This disposable laboratory plate holds 96 liquid samples of 1.1 mL, plus 0.16 mL displaced by a tip, in 8 x 12 wells at 9 mm pitch centred on a 127.76 x 85.48 mm base, and 1,000,000 are needed a year. Measured from the base's underside, it may be 31 mm high, needs a flange 2.03 to 2.79 mm high and at least 1.27 mm wide for its nest, and must leave the well bottoms free up to 2.5 mm for magnets; its mouths take mat plugs 8.6 mm in diameter and 3 mm long or a flat film, and it stacks on open 96-well plates with tops up to 124.5 x 82.3 mm. It weighs at most 65 g, spins full at 4,000 x g on a flat carrier, bears 1,470 N from a heat sealer, and survives -80 °C, irradiation and an empty autoclave cycle at 121 °C.

Volume within 31 mm calls for wide bores, so the round wells share walls: 8.4 mm mouths grip the plugs by 0.2 mm, and a depth of 26.4 mm gives 1.32 mL.

Full, the 57 g plate presses down with 0.163 kg x 39,240 m/s² = 6.4 kN in the spin. Each dome therefore ends in a 3 mm flat, 0.1 mm above the base, which lands under load. All 96 together would see 9.4 MPa.

Injection-moulded medical polypropylene, in a radiation-stable grade, suits the volume, steam and cold. It asks for draft (0.5 degrees in the bores, 1 degree on the skirt) and even walls, so pockets core the space between tubes. Webs blunt the creases there and stop 3.3 mm up, clear of magnets.

Flat rims 0.5 mm high take the film. A recess of 124.8 x 82.6 mm, 1 mm deep, drops over the plate below. Ribs tie the 1.2 mm skirt to the outer wells.

The model, in CadQuery:

```python
"""Plate."""

from math import cos, radians, sin, sqrt, tan
import cadquery as cq

BASE_LENGTH, BASE_WIDTH, BASE_CORNER = 127.76, 85.48, 3.18
FLANGE_HEIGHT = 2.41
FLANGE_EDGE = 0.5
DECK_LENGTH, DECK_WIDTH, DECK_CORNER = 123, 81, 1.6
DECK_Z = 27
DECK_EDGE = 0.4
SKIRT_DRAFT = 1
NOTCH = 7.5  # along both edges, beside H1 and H12
LEDGE_Z = 15
TIER_LIFT = 1e-6  # of the lower tier's draft, so that its corners stay faces of their own
WALL = 1.2
INSIDE_EDGE = 0.3
FIELD_WIDTH, FIELD_LENGTH = 5, 18
FIELD_X, FIELD_PITCH = 57.5, 26.5
FIELD_DEPTH = 0.2
COLUMNS, ROWS, PITCH = 12, 8, 9
MOUTH = 8.4
RIM_FOOT, RIM_TOP, RIM_HEIGHT = 9.6, 9.4, 0.5  # flat on top, for a sealing film
WELL_DEPTH = 26.4  # 1.32 mL to the brim, 1.1 mL at 4 under it, clear of a mat's plug
WELL_WALL = 0.6
CORE_DRAFT = 0.5  # wells, pockets and ribs
FOOT, FOOT_Z, FOOT_SLOPE = 3, 0.1, 45
POCKET = 4.6  # across the tips of the hollow between four tubes
WEB_Z = 3.3  # lower edge, where the domes have parted by 0.5
END_WEB = 3.2  # beyond the outer wells' centres, where an end rib joins
RIB_TIP = 0.6
END_RIBS, END_RIB_PITCH = 3, 3 * PITCH
RECESS_LENGTH, RECESS_WIDTH, RECESS_DEPTH = 124.8, 82.6, 1
RIB_SETBACK, RIB_SLOPE = 6, 15  # from the outer wells' centres
HEIGHT = DECK_Z + RIM_HEIGHT
CEILING_Z = DECK_Z - WALL
GRID_LENGTH, GRID_WIDTH = (COLUMNS - 1) * PITCH, (ROWS - 1) * PITCH
SIDE_RIB_LENGTH = (DECK_WIDTH - GRID_WIDTH) / 2 - DECK_EDGE
END_RIB_LENGTH = (DECK_LENGTH - GRID_LENGTH) / 2 - DECK_EDGE
WELL_TAPER = tan(radians(CORE_DRAFT))
DOME_RADIUS = (MOUTH / 2 - WELL_DEPTH * WELL_TAPER) / (1 - WELL_TAPER)
DOME_Z = HEIGHT - WELL_DEPTH + DOME_RADIUS


def rounded(length, width, corner):
    return cq.Sketch().rect(length, width).vertices().fillet(corner).reset()


def grid(body, x_pitch, y_pitch, columns, rows):
    """Copies of a body, centred on the origin."""
    return (
        cq.Workplane("XY")
        .rarray(x_pitch, y_pitch, columns, rows)
        .eachpoint(lambda loc: body.val().moved(loc))
    )


def skirt_body(inset, edge):
    """The drafted block with its two corner notches, smaller by inset at top and sides."""
    length, width, corner = DECK_LENGTH - 2 * inset, DECK_WIDTH - 2 * inset, DECK_CORNER - inset
    whole = rounded(length, width, corner)
    notched = (
        cq.Sketch()
        .rect(length, width)
        .vertices("<Y")
        .chamfer(NOTCH - (2 - sqrt(2)) * inset)
        .reset()
        .vertices()
        .fillet(corner)
        .reset()
    )
    # Each tier widens downwards from its outline at the deck, and is cut off at its own top
    lower, upper = (
        cq.Workplane("XY", origin=(0, 0, draft_z))
        .placeSketch(outline)
        .extrude(-draft_z, taper=-SKIRT_DRAFT)
        .intersect(
            cq.Workplane("XY").box(
                BASE_LENGTH, BASE_WIDTH, top - inset, centered=(True, True, False)
            )
        )
        .faces(">Z")
        .edges()
        .fillet(edge)
        for outline, top, draft_z in (
            (whole, LEDGE_Z, DECK_Z + TIER_LIFT),
            (notched, DECK_Z, DECK_Z),
        )
    )
    return lower.union(upper)


def bore_body():
    """The inside of one well: tapered, with a round bottom."""
    middle = DOME_RADIUS * sqrt(0.5)
    return (
        cq.Workplane("YZ")
        .moveTo(0, HEIGHT - WELL_DEPTH)
        .lineTo(0, HEIGHT)
        .lineTo(MOUTH / 2, HEIGHT)
        .lineTo(DOME_RADIUS, DOME_Z)
        .threePointArc((middle, DOME_Z - middle), (0, HEIGHT - WELL_DEPTH))
        .close()
        .revolve(360, (0, 0, 0), (0, 1, 0))
    )


def tube_body():
    """The outside of one well: tube, dome and foot."""
    radius = DOME_RADIUS + WELL_WALL
    top_radius = radius + (CEILING_Z - DOME_Z) * WELL_TAPER
    start, middle = radians(FOOT_SLOPE), radians(FOOT_SLOPE / 2)
    return (
        cq.Workplane("YZ")
        .moveTo(0, FOOT_Z)
        .lineTo(FOOT / 2, FOOT_Z)
        .lineTo(radius * cos(start), DOME_Z - radius * sin(start))
        .threePointArc(
            (radius * cos(middle), DOME_Z - radius * sin(middle)), (radius, DOME_Z)
        )
        .lineTo(top_radius, CEILING_Z)
        .lineTo(0, CEILING_Z)
        .close()
        .revolve(360, (0, 0, 0), (0, 1, 0))
    )


def rib_body(length, width):
    """One drafted rib, from the stacking recess up to the deck's underside."""
    height = CEILING_Z - RECESS_DEPTH
    growth = 2 * height * WELL_TAPER
    return (
        cq.Workplane("XY", origin=(0, 0, CEILING_Z))
        .rect(length + growth, width + growth)
        .extrude(-height, taper=CORE_DRAFT)
    )


outside, inside = skirt_body(0, DECK_EDGE), skirt_body(WALL, INSIDE_EDGE)
tube, bore = tube_body(), bore_body()
side_rib, end_rib = rib_body(RIB_TIP, SIDE_RIB_LENGTH), rib_body(END_RIB_LENGTH, RIB_TIP)

# Flange
plate = (
    cq.Workplane("XY")
    .placeSketch(rounded(BASE_LENGTH, BASE_WIDTH, BASE_CORNER))
    .extrude(FLANGE_HEIGHT, taper=SKIRT_DRAFT)
    .faces(">Z")
    .edges()
    .fillet(FLANGE_EDGE)
)

# Deck and skirt, blended into the flange and open below
skirt_foot = cq.selectors.BoxSelector(
    (-DECK_LENGTH / 2 - 1, -DECK_WIDTH / 2 - 1, FLANGE_HEIGHT - 0.1),
    (DECK_LENGTH / 2 + 1, DECK_WIDTH / 2 + 1, FLANGE_HEIGHT + 0.1),
    boundingbox=True,
)
plate = plate.union(outside).edges(skirt_foot).fillet(INSIDE_EDGE).cut(inside)

# Marking fields
field_taper = 2 * FIELD_DEPTH * tan(radians(SKIRT_DRAFT))
field = (
    cq.Workplane("XY", origin=(FIELD_X, 0, DECK_Z))
    .rect(FIELD_WIDTH, FIELD_LENGTH)
    .workplane(offset=-FIELD_DEPTH)
    .rect(FIELD_WIDTH - field_taper, FIELD_LENGTH - field_taper)
    .loft()
)
plate = plate.cut(grid(field, PITCH, FIELD_PITCH, 1, 2))

# Ribs, from the outer wells' centres into the skirt
plate = plate.union(grid(side_rib, PITCH, GRID_WIDTH + SIDE_RIB_LENGTH, COLUMNS, 2))
plate = plate.union(grid(end_rib, GRID_LENGTH + END_RIB_LENGTH, END_RIB_PITCH, 2, END_RIBS))

# Stacking recess, and the ribs cut back to leave the domes free for magnets and cupped blocks
recess = (
    cq.Workplane("XY")
    .placeSketch(rounded(RECESS_LENGTH, RECESS_WIDTH, DECK_CORNER))
    .extrude(RECESS_DEPTH, taper=SKIRT_DRAFT)
)
setback = (
    cq.Workplane("XY", origin=(0, 0, RECESS_DEPTH))
    .rect(GRID_LENGTH + 2 * RIB_SETBACK, GRID_WIDTH + 2 * RIB_SETBACK)
    .extrude(WEB_Z - RECESS_DEPTH, taper=RIB_SLOPE)
)
plate = plate.cut(recess).cut(setback)

# Webs, cored by a pocket between each four wells
web_height = CEILING_Z - WEB_Z
pocket_foot = POCKET + 2 * web_height * WELL_TAPER
end_web = (
    cq.Workplane("XY", origin=(0, 0, CEILING_Z))
    .rect(2 * END_WEB, POCKET)
    .extrude(-web_height, taper=CORE_DRAFT)
)
pocket = (
    cq.Workplane("XY", origin=(0, 0, WEB_Z))
    .rect(pocket_foot, pocket_foot)
    .extrude(web_height, taper=CORE_DRAFT)
)
webs = (
    cq.Workplane("XY", origin=(0, 0, CEILING_Z))
    .rect(COLUMNS * PITCH - POCKET, ROWS * PITCH - POCKET)
    .extrude(-web_height, taper=CORE_DRAFT)
    .union(grid(end_web, GRID_LENGTH, END_RIB_PITCH, 2, END_RIBS))
    .cut(grid(pocket, PITCH, PITCH, COLUMNS - 1, ROWS - 1))
)
plate = plate.union(webs)

# Rims, tubes and bores
rim = cq.Workplane(
    obj=cq.Solid.makeCone(RIM_FOOT / 2, RIM_TOP / 2, RIM_HEIGHT, cq.Vector(0, 0, DECK_Z))
)
plate = (
    plate.union(grid(rim, PITCH, PITCH, COLUMNS, ROWS))
    .union(grid(tube, PITCH, PITCH, COLUMNS, ROWS))
    .cut(grid(bore, PITCH, PITCH, COLUMNS, ROWS))
)

result = plate
```
